Background: the front half of a small filament extruder's case. It carries the front ends of the axles and leads the filament to two feed wheels. Datum: midway between the wheels, in the filament's plane; x right, y up, z forward.

- Filament of 1.75 mm runs down x 0, z 0. A 4 mm tube, held by a push-fit collet, ends at y 19.8; a 3 mm liner comes from below to y -9
- Wheel pins, 3 mm, to z 4.95: one at x -9.4, one sliding from x 9.4 to 8.64, both at y 0
- Wheels 19.1 mm across, with teeth that end at z -2.45; their grooved rings 17.1 mm, from z -2.15 to 1.55
- A 1 mm plate swings 42 degrees behind z 3.1, on a 3 mm stud that reaches z 5.0 at the datum. A lever in the rear half turns it by a 4 mm post, which comes forward to the plate 17.9 mm from the datum and swings from 77 to 35 degrees above the x axis
- Gear pin, 3 mm, at x -9.13, y 12.25, held by this part, ending at z 2.0; its gear reaches z -2.9
- Two M3 screws at (15.5, 17.8) and (-15.5, -13.2)
- Rear half meets it at z -7.9 above the wheels and z 1.7 below, where a notch, x ±3.3 and down to z -2.9, leaves room for a filament guide. Its spigot, 5.2 mm across and 1 mm high, stands round the upper screw
- Room: x ±19.15, y above -16.8, z below 6.3
- 70 N push on the filament; 50 °C; 500 a year

The inside is a set of overlapping rooms with undercuts for the swinging plate, so I sinter it in PA12. As-sintered faces are too coarse for the axles, so the seats are milled from the open side.

The wheel pins sit in 3.1 mm sockets, 2 mm deep; the moving pin's is a level slot. Milled pads round them at z 3.1 guide the plate, and the rest of the ceiling lies 0.2 mm deeper. The gear pin is pressed into a 2.95 mm hole that holds 4.7 mm of it.

Soft filament buckles where it is unsupported, so guides reach to 6 mm from the nip, above and below, shaped to clear the grooved rings. The 2.0 mm bore is drilled from each end, so that it lines up with the grooves. Below it opens to 3.1 mm for the liner. Above it opens for the tube, with an inner groove that the collet snaps into. Screw heads seat at z 4.5, so they don't stand beyond the face at z 6.0.

The model, in CadQuery:

```python
"""Front housing."""

import math
import cadquery as cq

LOW_HEAD_H = 1.5
M3_CLEAR = 3.3
M3_SINK = 5.8
SINTER_PLAY = 0.3  # across a fit that stays as sintered
PLASTIC_PRESS = 0.05
LEAD_IN = 0.4
DRILL_POINT = 0.3  # of the diameter, at 118 degrees
FLOOR_Z = 33.2
HOTEND_Z = 19
GUIDE_L = 3
LINER_L = 25
LINER_Z = HOTEND_Z - GUIDE_L
PIVOT_Z = 50  # the datum's height, on the scale of FLOOR_Z, HOTEND_Z and LINER_Z
BODY_HALF_W, BODY_H = 19.1, 37.35
BODY_FLOOR = FLOOR_Z - PIVOT_Z
BODY_TOP = BODY_FLOOR + BODY_H
MOTOR_AT = (0, BODY_FLOOR + BODY_HALF_W)
EAR_STEP, EAR_BOSS_R, HEEL_R = 31, 3.6, 8  # NEMA 14 round motor: two ears on the diagonal of a square
EARS = [(s * EAR_STEP / 2, MOTOR_AT[1] + s * EAR_STEP / 2) for s in (1, -1)]
SPLIT = -7.9
LID = 1.7
LID_FACE = 5.3
COVER_FACE = 6
CAM_FLOOR = 3.1
SLEEVE_FLOOR = -2.7
RUN_PAD_W, RUN_PAD_H = 6, 0.2  # the floors are milled pads round the pins, which set the lever's end float; the rest lies deeper
ROOM = 0.3  # round what turns in a housing
PIN_SOCKET_D = 3.1
FRONT_SOCKET_L = 2
GEAR_SEAT_L = 5.5
GEAR_BOSS_D = 7
WINDOW_HALF_H, SLEEVE_WINDOW_W = 6.8, 9
GUIDE_HALF_W, GUIDE_GAP, GUIDE_FLOOR, FILAMENT_BORE = 3, 6, -2, 2  # for 1.75 mm filament
LINER_SEAT_D, LINER_TOP, LINER_BOSS = 3.1, LINER_Z + LINER_L - PIVOT_Z, (-8.3, -2.6)
SPIGOT_D, SPIGOT_H = 5.2, 1
INLET = ((6.6, 18.5), (4.6, 21.4), (4, 23.4))  # radius and height of the inlet's boss
TUBE_D, TUBE_SEAT = 4, 19.8  # PTFE guide tube
COLLET_NECK_D = 5.3
COLLET_BARB_D = 6.3
COLLET_Y = (20.6, 22, 24.1, 25.1)
PANEL = ((-18.2, -11.6), (-7.3, 6.9), (12.4, 19.6), (18.3, 16), (16.7, -1.8), (13.8, -10.4), (12.3, -12.7), (9.9, -13.7), (-13.5, -15.8))
PANEL_TAPER, LID_CHAMFER, LID_SLOPE_W = 0.96, 0.7, 8
MODULE = 0.5
PINION_TEETH = 10
RING_TEETH = 44
SLEEVE_TEETH, SLEEVE_SHIFT = 12, 0.4
WHEEL_TEETH, WHEEL_SHIFT = 36, 0.1  # the shift keeps the wheels in mesh with the lever open
PIN_D = 3
FEED_MODULE = 0.3
FEED_TEETH = 55
FEED_D = FEED_MODULE * (FEED_TEETH + 2)
GROOVE_D = 16.8
TURNED_CHAMFER = 0.2
GAPS = (2.1, 1.55, 1.48, 1.41, 1.34)  # between the grooves at the five positions, with the wheels pressed apart
PIN_PLAY = 0.1  # what the filament takes up in the slots and needle cages
FIXED_X = (GROOVE_D + GAPS[0] - PIN_PLAY) / 2  # the driven wheel stands clear of the filament's bore, and stays in mesh with the sleeve
SHIFTED_X = [GROOVE_D + gap - PIN_PLAY - FIXED_X for gap in GAPS]  # the lever moves the other
WHEELS = [(-FIXED_X, 0), (SHIFTED_X[0], 0)]
DETENT_ANGLE = 10
SWING = DETENT_ANGLE * (len(GAPS) - 1)
CAM_LOBE_R = FIXED_X
CAM_LOBE_W = 6
WAIST_W = 5.2
SLOT_RUNOUT = 2
PLUNGER_R = 15
OVERRUN = round(math.degrees(ROOM / PLUNGER_R), 2)  # from the last detents to the stops
LEVER_STOPS = (-OVERRUN, SWING + OVERRUN)
POST_R = 17.9
POST_ANGLE = 76
POST_D = 4


def polar(r, angle):
    return (r * math.cos(math.radians(angle)), r * math.sin(math.radians(angle)))


def beside(centre, r, angle):
    return tuple(a + b for a, b in zip(centre, polar(r, angle)))


def bearing_of(a, b):
    """The angle of the line from a to b."""
    return math.degrees(math.atan2(b[1] - a[1], b[0] - a[0]))


def meeting(a, ra, b, rb):
    """The point at ra from a and rb from b, left of the line from a to b."""
    d = math.dist(a, b)
    return beside(a, ra, bearing_of(a, b) + math.degrees(math.acos((ra**2 + d**2 - rb**2) / (2 * ra * d))))


def tip_d(teeth, shift=0):
    return MODULE * (teeth + 2 + 2 * shift)


GEAR_AT = meeting(WHEELS[0], MODULE * ((SLEEVE_TEETH + WHEEL_TEETH) / 2 + SLEEVE_SHIFT + WHEEL_SHIFT),
                  MOTOR_AT, MODULE * (PINION_TEETH + RING_TEETH) / 2)
GEAR_ANGLE = bearing_of((0, 0), GEAR_AT)
WHEEL_ROOM_R = tip_d(WHEEL_TEETH, WHEEL_SHIFT) / 2 + ROOM
POST_AT = polar(POST_R, POST_ANGLE)


def level(z):
    return cq.Workplane("XY", origin=(0, 0, z))


def link(a, b, width, z):
    """A bar with round ends about a and b, between these heights."""
    return (
        cq.Workplane("XY", origin=((a[0] + b[0]) / 2, (a[1] + b[1]) / 2, z[0]))
        .slot2D(math.dist(a, b) + width, width, bearing_of(a, b))
        .extrude(z[1] - z[0])
    )


def bow(r, start, angle, width, z):
    """A bar with round ends, bent about the origin."""
    middle, end = start + angle / 2, start + angle
    inner, outer = r - width / 2, r + width / 2
    return (
        level(z[0])
        .moveTo(*polar(outer, start))
        .threePointArc(polar(outer, middle), polar(outer, end))
        .threePointArc(beside(polar(r, end), width / 2, end + 90), polar(inner, end))
        .threePointArc(polar(inner, middle), polar(inner, start))
        .threePointArc(beside(polar(r, start), width / 2, start - 90), polar(outer, start))
        .close()
        .extrude(z[1] - z[0])
    )


def fan(r, start, angle, z):
    """A sector about the origin."""
    return (
        level(z[0])
        .lineTo(*polar(r, start))
        .threePointArc(polar(r, start + angle / 2), polar(r, start + angle))
        .close()
        .extrude(z[1] - z[0])
    )


def slab(x, y, z):
    """A box between these limits."""
    size = [b - a for a, b in (x, y, z)]
    return cq.Workplane("XY").box(*size, centered=False).translate((x[0], y[0], z[0]))


def bore(at, way, d, depth, lead_in=0):
    """A flat-bottomed hole, with a chamfer at its mouth."""
    hole = cq.Workplane(cq.Plane(at, normal=way)).circle(d / 2).extrude(depth)
    if lead_in:
        hole = hole.union(cq.Solid.makeCone(d / 2 + lead_in, d / 2, lead_in, cq.Vector(*at), cq.Vector(*way)))
    return hole


def drilled(at, way, d, depth, lead_in=0):
    """A hole that ends in the drill's point."""
    end = cq.Vector(*at) + cq.Vector(*way) * depth
    return bore(at, way, d, depth, lead_in).union(cq.Solid.makeCone(d / 2, 0, DRILL_POINT * d, end, cq.Vector(*way)))


def housing_outline(z):
    shoulder = (0, BODY_TOP - BODY_HALF_W)
    toe = (-BODY_HALF_W + EAR_BOSS_R, BODY_FLOOR + EAR_BOSS_R)
    heel = (BODY_HALF_W - HEEL_R, BODY_FLOOR + HEEL_R)
    ramp = beside(EARS[0], EAR_BOSS_R, 110)
    return (
        level(z)
        .moveTo(0, BODY_TOP)
        .threePointArc(beside(shoulder, BODY_HALF_W, 135), (-BODY_HALF_W, shoulder[1]))
        .lineTo(-BODY_HALF_W, toe[1])
        .threePointArc(beside(toe, EAR_BOSS_R, 225), (toe[0], BODY_FLOOR))
        .lineTo(heel[0], BODY_FLOOR)
        .threePointArc(beside(heel, HEEL_R, 315), (BODY_HALF_W, heel[1]))
        .lineTo(BODY_HALF_W, EARS[0][1])
        .threePointArc(beside(EARS[0], EAR_BOSS_R, 55), ramp)
        .lineTo(ramp[0] - (ramp[1] - BODY_TOP) / math.tan(math.radians(20)), BODY_TOP)
        .close()
    )


def wheel_rooms(radius, z):
    """The driven wheel, and the other over all its shift."""
    driven = level(z[0]).moveTo(*WHEELS[0]).circle(radius).extrude(z[1] - z[0])
    return driven.union(link((SHIFTED_X[-1], 0), WHEELS[1], 2 * radius, z))


def cam_lobes(turns, room, z):
    """Two opposite lobes round the slots, and the waist between them, swept over these turns."""
    first, last = -turns[1], SWING - turns[0]
    lobes = cq.Workplane("XY")
    for angle in (first, last):
        lobes = lobes.add(link(polar(CAM_LOBE_R, angle), polar(-CAM_LOBE_R, angle), WAIST_W + 2 * room, z))
    lobes = lobes.combine()
    for angle in (first, first + 180):
        lobes = lobes.union(fan(CAM_LOBE_R, angle, last - first, z))
        lobes = lobes.union(bow(CAM_LOBE_R, angle - SLOT_RUNOUT, last - first + 2 * SLOT_RUNOUT, CAM_LOBE_W + 2 * room, z))
    return lobes


def post_room(d, z):
    return bow(POST_R, POST_ANGLE - LEVER_STOPS[1], SWING + 2 * OVERRUN, d + 2 * ROOM, z)


ceiling = CAM_FLOOR + RUN_PAD_H

# Lid with its raised panel, and the hood over the wheels
housing = housing_outline(SPLIT).extrude(LID_FACE - SPLIT).faces(">Z").edges().chamfer(LID_CHAMFER)
housing = housing.cut(slab((-BODY_H, BODY_H), (BODY_FLOOR, WINDOW_HALF_H), (SPLIT, LID)))
sections = []
for z, shrink in ((LID_FACE, 1), (COVER_FACE, PANEL_TAPER)):
    panel = [(x * shrink, MOTOR_AT[1] + (y - MOTOR_AT[1]) * shrink) for x, y in PANEL]
    sections.append(
        level(z)
        .moveTo(*panel[0])
        .threePointArc(panel[1], panel[2])
        .lineTo(*panel[3])
        .threePointArc(panel[4], panel[5])
        .threePointArc(panel[6], panel[7])
        .lineTo(*panel[8])
        .close()
        .val()
    )
housing = housing.union(cq.Solid.makeLoft(sections, True))

# The lid's shoulder slopes up to the panel
crease = cq.Edge.makeThreePointArc(*[cq.Vector(x, y, 0) for x, y in PANEL[:3]])
rise = COVER_FACE - LID_FACE - TURNED_CHAMFER
slope = housing_outline(LID).extrude(LID_FACE + rise - LID).faces(">Z").edges().chamfer(LID_CHAMFER + rise)
slope = slope.intersect(
    cq.Workplane(
        obj=cq.Solid.makeCone(
            crease.radius() + LID_SLOPE_W, crease.radius() - 1, rise,
            crease.arcCenter() + cq.Vector(0, 0, LID_FACE), cq.Vector(0, 0, 1),
        )
    )
)
outward = (*polar(1, bearing_of(PANEL[0], PANEL[2]) + 90), 0)
slope = slope.intersect(
    cq.Workplane(cq.Plane((*PANEL[0], 0), xDir=(0, 0, 1), normal=outward))
    .rect(6 * BODY_H, 6 * BODY_H)
    .extrude(3 * BODY_H)
)
housing = housing.union(slope)

# Inlet boss, cut off flush with the lid
inlet = (
    cq.Workplane("XY")
    .polyline([(0, INLET[0][1]), *INLET, (0, INLET[-1][1])])
    .close()
    .revolve(360, (0, 0, 0), (0, 1, 0))
    .cut(slab((-BODY_H, BODY_H), (0, BODY_H), (LID_FACE - 0.1, BODY_H)))
)
housing = housing.union(inlet)

# Room for the wheels, the cam plate and the post
hollow = (SPLIT, ceiling)
room = (
    wheel_rooms(WHEEL_ROOM_R, hollow)
    .union(slab((-GUIDE_HALF_W, GUIDE_HALF_W), (-WINDOW_HALF_H, WINDOW_HALF_H), hollow))
    .union(post_room(POST_D, hollow))
)
for turn in LEVER_STOPS:
    room = room.union(link(polar(CAM_LOBE_R, SWING - turn), polar(POST_R, POST_ANGLE - turn), POST_D + 2 * ROOM, hollow))
room = room.union(
    level(SPLIT)
    .polyline([polar(CAM_LOBE_R, 0), polar(POST_R, POST_ANGLE - SWING), POST_AT, polar(CAM_LOBE_R, SWING)])
    .close()
    .extrude(ceiling - SPLIT)
)
room = room.intersect(slab((1 - BODY_HALF_W, BODY_HALF_W - 1), (-BODY_H, BODY_H), hollow))
housing = housing.cut(room).union(link(*WHEELS, RUN_PAD_W, (CAM_FLOOR, ceiling)))
housing = housing.cut(wheel_rooms(PIN_SOCKET_D / 2, (CAM_FLOOR, CAM_FLOOR + FRONT_SOCKET_L)))
housing = housing.cut(level(CAM_FLOOR).circle(PIN_SOCKET_D / 2).extrude(FRONT_SOCKET_L))

# Guides that bring the filament up to the nip from both sides, and the gear pin's boss; all undercut for the cam plate's swing
guide_z = (GUIDE_FLOOR, ceiling)
guides = (
    slab((-GUIDE_HALF_W, GUIDE_HALF_W), (GUIDE_GAP, WHEEL_ROOM_R), guide_z)
    .union(slab((-GUIDE_HALF_W, GUIDE_HALF_W), (BODY_FLOOR, -GUIDE_GAP), guide_z))
    .union(level(GUIDE_FLOOR).moveTo(*GEAR_AT).circle(GEAR_BOSS_D / 2).extrude(ceiling - GUIDE_FLOOR))
    .cut(wheel_rooms(FEED_D / 2 + ROOM, guide_z))
)
housing = housing.union(guides)
housing = housing.union(slab((-GUIDE_HALF_W, GUIDE_HALF_W), (BODY_FLOOR, LINER_BOSS[0]), (LINER_BOSS[1], GUIDE_FLOOR)))
undercut = (LID, ceiling)
housing = housing.cut(cam_lobes(LEVER_STOPS, ROOM, undercut).cut(link(*WHEELS, RUN_PAD_W, undercut)))

# Filament bore, the seats of liner and tube, and the collet's groove
top = INLET[-1][1]
housing = housing.cut(bore((0, top, 0), (0, -1, 0), FILAMENT_BORE, top - BODY_FLOOR))
for y in (TUBE_SEAT, -GUIDE_GAP):
    housing = housing.cut(bore((0, y, 0), (0, -1, 0), FILAMENT_BORE, 1, ROOM))
housing = (
    housing
    .cut(drilled((0, BODY_FLOOR, 0), (0, 1, 0), LINER_SEAT_D, LINER_TOP - BODY_FLOOR, LEAD_IN))
    .cut(bore((0, top, 0), (0, -1, 0), TUBE_D + SINTER_PLAY, top - TUBE_SEAT))
    .cut(bore((0, top, 0), (0, -1, 0), COLLET_NECK_D + SINTER_PLAY, top - COLLET_Y[0], ROOM))
    .cut(bore((0, COLLET_Y[1], 0), (0, -1, 0), COLLET_BARB_D + SINTER_PLAY, COLLET_Y[1] - COLLET_Y[0] + ROOM))
)

# Window over the pinion sleeve, the gear pin's seat, and the screws
housing = (
    housing
    .cut(link(GEAR_AT, beside(GEAR_AT, BODY_H, GEAR_ANGLE), SLEEVE_WINDOW_W, (SPLIT, SLEEVE_FLOOR)))
    .cut(bore((*GEAR_AT, SLEEVE_FLOOR), (0, 0, 1), PIN_D - PLASTIC_PRESS, GEAR_SEAT_L, TURNED_CHAMFER))
    .cut(bore((*EARS[0], SPLIT), (0, 0, 1), SPIGOT_D + SINTER_PLAY, SPIGOT_H + SINTER_PLAY))
)
for at in EARS:
    housing = housing.cut(bore((*at, COVER_FACE), (0, 0, -1), M3_CLEAR, COVER_FACE - SPLIT))
    housing = housing.cut(bore((*at, COVER_FACE), (0, 0, -1), M3_SINK, LOW_HEAD_H))

result = housing
```
